A levelling rod on a packing robot has its two ball joints 850 mm apart and carries up to 1.5 kN, as a push as often as a pull. This piece is the length between its two threaded steel ends, which have spigots 16.7 mm across and 24 mm long, and 20 mm shoulders that stand 752 mm apart. It is turned by hand to set the tool level, is washed down with the rest of the cell, and 50 are needed a year.

A slender rod that is pushed fails by buckling, so that sets the section. A tube 20 mm across with a 1.5 mm wall has a second moment of 3,754 mm⁴. Over the full 850 mm between joints, stainless steel then buckles at π² × 193,000 × 3,754 / 850² = 9.9 kN, more than six times the load.

The 17 mm bore leaves 0.15 mm all round the spigots for glue. Each bond has about 1,260 mm², so 1.5 kN shears it at only 1.2 MPa, and no weld has to be straightened afterwards. The outside matches the 20 mm shoulders.

This is a stock size in 304, which needs no coating in a wet cell. The tube is sawn to 752 mm and polished. The saw cut needn't be exact, because the threaded ends set the rod's final length.

The part in build123d (millimetres):

```python
"""Long rod."""

from build123d import *

FOREARM = 850
ROD_D, INSERT_START = 20, 39
INSERT_FLANGE = 10  # long enough for an ordinary spanner on its flats
ROD_START = INSERT_START + INSERT_FLANGE
ROD_WALL = 1.5
UP = (Align.CENTER, Align.CENTER, Align.MIN)


def barrel(d, z0, z1, mode=Mode.ADD):
    with Locations((0, 0, z0)):
        Cylinder(d / 2, z1 - z0, align=UP, mode=mode)


centres = FOREARM

with BuildPart() as tube:
    barrel(ROD_D, 0, centres - 2 * ROD_START)
    Hole(ROD_D / 2 - ROD_WALL)

result = tube.part
```
